One pair of jaws sets all four slits of a double monochromator, from 0.02 to 2.5 mm wide. This is the jaw left of the slits, seen from the side where the jaws are mounted. An opposing jaw moves equally.

Distances are from the slits' centreline with the jaws fully open; heights from the cam's axis.

- Slits at heights -36, 14, 24 and 74 mm. The light cone is 25 mm wide at 180 mm.
- Two rail carriages, centred at 13.5 mm, heights -21 and 38, tops in one plane. M2 threads at (9.5, -27), (17.5, -15), (9.5, 32) and (17.5, 44).
- Cam: 14.5 mm long, 11.95 mm wide. With its shaft it stands 8.3 mm above the carriages.
- The cam's stop, a 2.5 mm pin on the centreline at height -9.8, stands 7 mm above the carriages.
- A 4 mm spring draws the jaws together, estimated 1 to 2 N.
- At heights 17 to 20, foam leaves 22 mm.
- The narrowest slit must be parallel without measuring, and the edges must never touch.
- 1,000 a year.

A slit of 0.02 mm is too fine to set by screw holes, so the jaw carries its own reference. At each end of the 120 mm edge is a land, 4 mm long, which stands 0.01 mm ahead of it. Closed, the lands of both jaws meet and the edges stay 2 x 0.01 = 0.02 mm apart. The 2.4 mm screw holes give M2 screws 0.2 mm of play: the jaws are pushed land on land, then tightened, which makes the slit parallel.

The edge is bevelled at 30°. A square edge 1 mm thick would clip a cone that spreads 25/180 = 0.14 mm over that depth, much of a narrow slit.

A notch between heights -12 and 9 gives the cam a flat face at 7.25 mm. Its lower end clears the stop pin by 0.95 mm. The spring's ear is folded up at the outer edge, its 1.5 mm hole level with the cam's axis, so the pull does not twist the jaw in its plane. At 11.5 mm up, the spring clears the cam's shaft.

Stainless sheet, 1 mm thick, is laser-cut and folded. Edge, lands and cam face are then ground, and the jaw is blackened against reflections.

The part in CadQuery (millimetres):

```python
"""Rear jaw, mirrored from the opposing front jaw. x = 0 is the slits' centreline, z = 0 the carriages' tops; y is the height above the bench, with the cam's axis at 101."""

from math import radians, sqrt, tan
import cadquery as cq

CLEAR = {2: 2.4, 3: 3.4, 4: 4.5}
MIDDLE_Z = 120
STAGE = 30
OFFSET = 25
STAGE_Z = (MIDDLE_Z - STAGE, MIDDLE_Z + STAGE)
ENTRANCE_Z, EXIT_Z = STAGE_Z[0] - OFFSET, STAGE_Z[1] + OFFSET
SLIT_MAX = 2.5
SLIT_MIN = 0.02
RAILS_Z = (80, 139)
CARRIAGE_X = 13.5
CAM_Z = 101
CAM_L = 14.5
JAW_SCREWS = [(CARRIAGE_X + 4 * s, z + 6 * s) for z in RAILS_Z for s in (-1, 1)]
JAW_ENDS, JAW_BEVEL, JAW_LAND, JAW_W, JAW_EAR, JAW_EYE = (ENTRANCE_Z - 5, EXIT_Z + 5), 30, 4, 21, 24, 11.5
JAW_TRAVEL = (SLIT_MAX - SLIT_MIN) / 2


def prism(corners, height):
    """A plate from corners (x, y) or (x, y, radius)."""
    plate = cq.Workplane("XY").polyline([c[:2] for c in corners]).close().extrude(height)
    for x, y, r in (c for c in corners if c[2:]):
        plate = plate.edges(cq.selectors.NearestToPointSelector((x, y, height / 2))).fillet(r)
    return plate


def flange(x, y, length, high, t):
    """A flange folded up at the +x edge of a sheet, running along y; inner radius t."""
    c = sqrt(0.5)
    return (
        cq.Workplane("XZ", origin=(x, y, 0))
        .moveTo(0, 0)
        .threePointArc((2 * t * c, 2 * t * (1 - c)), (2 * t, 2 * t))
        .lineTo(2 * t, high)
        .lineTo(t, high)
        .lineTo(t, 2 * t)
        .threePointArc((t * c, t * (2 - c)), (0, t))
        .close()
        .extrude(-length)
    )


def make_front_jaw():
    """Lands at both ends are ground with the edge and the cam's face. The jaws are screwed tight land on land, which sets the slit parallel."""
    edge, land, notch, (low, top) = SLIT_MAX / 2, JAW_TRAVEL, CAM_L / 2, JAW_ENDS
    foot, head, ear = RAILS_Z[0] - 9.5, RAILS_Z[1] + 9.5, [(JAW_EAR, CAM_Z - 6), (JAW_EAR, CAM_Z + 6)]
    jaw = prism(
        [(land, low - JAW_LAND), (9, low - JAW_LAND, 1), (9, foot, 2), (JAW_W, foot, 1), (JAW_W, CAM_Z - 6), *ear, (JAW_W, CAM_Z + 6), (JAW_W, head, 1), (9, head, 1),
         (9, top + JAW_LAND, 1), (land, top + JAW_LAND), (land, CAM_Z + 9), (notch, CAM_Z + 9), (notch, CAM_Z - 12), (land, CAM_Z - 12)],
        1,
    )
    jaw = jaw.union(flange(JAW_EAR, CAM_Z - 6, 12, JAW_EYE + 2.5, 1))
    jaw = jaw.cut(cq.Workplane("XY").pushPoints(JAW_SCREWS).circle(CLEAR[2] / 2).extrude(1))
    # the spring pulls in line with the cam
    jaw = jaw.cut(cq.Workplane("YZ", origin=(JAW_EAR + 2, CAM_Z, JAW_EYE)).circle(1.5 / 2).extrude(-1))
    bevel = (
        cq.Workplane("XZ", origin=(0, low, 0))
        .polyline([(0, 0), (edge, 0), (edge + 1 / tan(radians(JAW_BEVEL)), 1), (0, 1)])
        .close()
        .extrude(low - top)
    )
    return jaw.cut(bevel)


result = make_front_jaw().mirror("YZ")
```
